Under a robot car's deck, a small swivelling caster needs a fixed top part that holds it to four posts and guides its balls. With the swivel axis as centre and z = 0 at the posts' lower ends, the posts stand at x = ±11.8 and y = ±15 mm and take M3 screws with 7 mm heads from below; eighteen 2.5 mm balls run on a circle of 7.7 mm radius with their centres at z = -2.5, and a pin with a 5 mm shoulder at z = -2.6 and a 3.6 mm end is riveted in the middle. The turning fork below reaches up to z = -3.4 outside the balls. The load is 3 N, indoors, and 20,000 are made a year.

Seat, race and flange can all be pressed into one sheet, so I blank and form it from 0.9 mm DC01 steel and plate it with zinc. The race stays soft, which 3 N spread over several balls allows.

From the middle outward, the sheet first lies 1.7 mm deep, so that its underside meets the pin's shoulder at z = -2.6 and the riveted end stays below the top face. It then rises to a ridge at 7.7 mm radius. The underside of that ridge is the race; its 1.75 mm radius is a little wider than the ball's 1.25. Outside it the sheet dips again, which keeps the balls in, and still clears the fork by about 0.9 mm.

The flat rim ends in four ears of 4.2 mm radius round 3.4 mm holes. The short ends are waisted between the ears. The middle hole is 3.7 mm.

The part in build123d (millimetres):

```python
"""Caster plate."""

import math
from build123d import *

M3_CLEAR = 3.2
CASTER_HOLES = (23.6, 30)
SHEET_T, PLATE_EAR_R, PLATE_EAR_ANGLE, PLATE_WAIST, PLATE_SWELL = 0.9, 4.2, 110, 1.6, 0.3
RACE_R = 7.7
PLATE_BOSS_R, PLATE_VALLEY, PLATE_SEAT_R, PLATE_DEPTH, PRESS_R = 14.3, (10.9, 2), 4.6, 1.7, 2.2
CASTER_PLAY = 0.1
ROLLER_D = 25.6
ROLLER_W = 13
KINGPIN_TAIL_D = 3.6


def sheet_sides(points):
    """The upper and lower face of a pressed sheet as lines in (radius, z), from corners of its middle line that run outward."""
    sides = []
    for way in (1, -1):
        steps = [(Vector(b) - Vector(a)).normalized() for a, b in zip(points, points[1:])]
        normals = [Vector(-step.Y, step.X) * way for step in steps]
        corners = [Vector(p) + (a + b) * (SHEET_T / 2 / (1 + a.dot(b))) for p, a, b in zip(points, normals[:1] + normals, normals + normals[-1:])]
        radii = [PRESS_R - way * math.copysign(SHEET_T / 2, a.cross(b).Z) for a, b in zip(steps, steps[1:])]
        with BuildLine() as line:
            FilletPolyline(corners, radius=radii)
        sides.append(line.wire())
    return sides


def under(line, bottom):
    """The body of revolution between a line in (radius, z) and a level below it."""
    with BuildPart() as body:
        with BuildSketch(Plane.XZ):
            with BuildLine():
                add(line)
                start, end = sorted((line @ 0, line @ 1), key=lambda point: point.X)
                Polyline(start, (start.X, bottom), (end.X, bottom), end)
            make_face()
        revolve(axis=Axis.Z)
    return body.part


def plate_forms():
    """What lies under the plate's top face and under its lower face: seat, ball race, valley and flange."""
    corners = [(0, PLATE_DEPTH), (PLATE_SEAT_R, PLATE_DEPTH), (RACE_R, 0), PLATE_VALLEY, (PLATE_BOSS_R, 0), (4 * PLATE_BOSS_R, 0)]
    return [under(line, -ROLLER_D) for line in sheet_sides([(r, -SHEET_T / 2 - depth) for r, depth in corners])]


def plate_outline():
    """Four round ears; the long sides swell a little, and the short ones are waisted."""
    x, y = (pitch / 2 for pitch in CASTER_HOLES)
    with BuildSketch() as outline:
        with BuildLine():
            ear = CenterArc((x, y), PLATE_EAR_R, 0, PLATE_EAR_ANGLE)
            ThreePointArc(ear @ 1, (0, y + PLATE_EAR_R - PLATE_WAIST), (-(ear @ 1).X, (ear @ 1).Y))
            ThreePointArc(ear @ 0, (x + PLATE_EAR_R + PLATE_SWELL, 0), (x + PLATE_EAR_R, -y))
            mirror(ear, Plane.YZ)
            add([edge.rotate(Axis.Z, 180) for edge in edges()])
        make_face()
    return outline.sketch


upper, lower = plate_forms()
with BuildPart() as plate:
    extrude(plate_outline(), ROLLER_W, both=True)
    add(upper, mode=Mode.INTERSECT)
    add(lower, mode=Mode.SUBTRACT)
    Hole((KINGPIN_TAIL_D + CASTER_PLAY) / 2)
    with GridLocations(*CASTER_HOLES, 2, 2):
        Hole(M3_CLEAR / 2 + CASTER_PLAY)

result = plate.part
```
